Four crank pins carry this moving base of a column shaker round a 3 mm orbit at up to 600 rpm, with 3 kg in all and 18 N of rotating force. From the driven pin at (0, 0), idler pins stand at (-76, 0) and (50, ±46), each with a 22 x 7 mm ball bearing, and throws and spacings may err by up to 0.1 mm; a 220 x 160 mm block is held on top by M3 screws at x = -81, 65 and 105, y = ±74.5, and pockets 38.4 mm across in the pan beneath that block leave 11.2 mm of height over the underside at each pin. Acid may run down the sides, and must not reach the bearings inside a fixed collar of 218 x 160 mm, 5 mm below; 25 a year.

Only one pin may locate the platform, or the errors of the other three would load every bearing. The driven pin's bearing is pressed into a 21.99 mm seat. The idlers' seats are 22.2 mm, with a groove for an O-ring, so those bearings float 0.1 mm each way.

I mill it from 6061 plate and bore all four seats in one set-up, which keeps their spacing and makes them parallel. The plate is 7 mm thick, enough for M3 threads right through. A bearing with its circlip needs more, so 38 mm bosses rise to 11 mm, just inside the pockets above. Each bearing lies between a shoulder and a circlip groove.

At 228 x 166 mm the platform overhangs the collar by 3 mm at the sides, and by 1.5 mm at the worst point of the orbit. A groove 2 mm wide and 1 mm deep under the edge stops liquid from creeping inward, so it drops at the collar's rim or outside it. Black anodising only delays an attack, as strong acid dissolves it too, so splashes must be rinsed off at once.

CAD program (build123d, mm):

```python
"""Platform."""

from build123d import *

EDGE = 0.5
THIN_GROOVE_W = 2
THIN_GROOVE_H = 1.2
IDLERS = [(-76, 0), (50, -46), (50, 46)]
CRANKS = [(0, 0), *IDLERS]
BEARING_D = 22
BEARING_B = 7
SEAT_D = 21.99  # M7, as the load runs round the outer rings
FLOAT_D = 22.2  # the idler pins' bearings float in O-rings, which take up errors of throw and spacing
FLOAT_GROOVE_D = BEARING_D + 2 * THIN_GROOVE_H
SHOULDER_D, GROOVE_D, GROOVE_W = 18, 23, 1.1  # DIN 472 groove
SEAT_RIM = 1.5  # from a bore's mouth to its groove
PLATFORM_L, PLATFORM_W, PLATFORM_T, PLATFORM_R = 228, 166, 7, 3
DRIP_GROOVE, DRIP_W, DRIP_H = (PLATFORM_L - 4, PLATFORM_W - 4, 3), 2, 1  # under the edge: spills fall off outside the collar
BOSS_D, BOSS_TOP = 38, 11
COLUMN_X = -8
PLATE_SCREWS = [(x, s * 74.5) for s in (-1, 1) for x in (COLUMN_X - 73, COLUMN_X + 73, 105)]
UP = (Align.CENTER, Align.CENTER, Align.MIN)


def revolved(*profile):
    """A solid about Z from (radius, z) corners."""
    with BuildPart() as solid:
        with BuildSketch(Plane.XZ):
            Polygon(*profile, align=None)
        revolve(axis=Axis.Z)
    return solid.part


def bearing_seat(count, through, d=SEAT_D):
    """A bore for count bearings, with lead-in, circlip groove and shoulder."""
    r, top = d / 2, -SEAT_RIM - GROOVE_W
    floor = top - count * BEARING_B
    return revolved((0, 0), (r + EDGE, 0), (r, -EDGE), (r, -SEAT_RIM), (GROOVE_D / 2, -SEAT_RIM), (GROOVE_D / 2, top), (r, top),
                    (r, floor), (SHOULDER_D / 2, floor), (SHOULDER_D / 2, -through), (0, -through))


def grown(outline, by):
    """Length, width and corner radius of a rounded rectangle, moved outward."""
    length, width, radius = outline
    return length + 2 * by, width + 2 * by, radius + by


def band(middle, width, high):
    """A strip above z = 0 along a rounded rectangle, which cuts the drip groove."""
    with BuildPart() as strip:
        with BuildSketch():
            RectangleRounded(*grown(middle, width / 2))
            RectangleRounded(*grown(middle, -width / 2), mode=Mode.SUBTRACT)
        extrude(amount=high)
    return strip.part


def at(points, z=0):
    return [(x, y, z) for x, y in points]


def top_edges(builder):
    return builder.faces().filter_by(Axis.Z).sort_by(Axis.Z)[-1].outer_wire().edges()


with BuildPart() as platform:
    with BuildSketch():
        RectangleRounded(PLATFORM_L, PLATFORM_W, PLATFORM_R)
    extrude(amount=PLATFORM_T)
    chamfer(top_edges(platform), EDGE)
    add(band(DRIP_GROOVE, DRIP_W, DRIP_H), mode=Mode.SUBTRACT)
    with Locations(at(CRANKS)):
        Cylinder(BOSS_D / 2, BOSS_TOP, align=UP)
    with Locations((0, 0, BOSS_TOP)):
        add(bearing_seat(1, BOSS_TOP), mode=Mode.SUBTRACT)
    with Locations(at(IDLERS, BOSS_TOP)):
        add(bearing_seat(1, BOSS_TOP, FLOAT_D), mode=Mode.SUBTRACT)
    with Locations(at(IDLERS, BOSS_TOP - SEAT_RIM - GROOVE_W - BEARING_B / 2)):
        Cylinder(FLOAT_GROOVE_D / 2, THIN_GROOVE_W, mode=Mode.SUBTRACT)
    with Locations(at(PLATE_SCREWS)):
        Hole(3 / 2)

result = platform.part
```
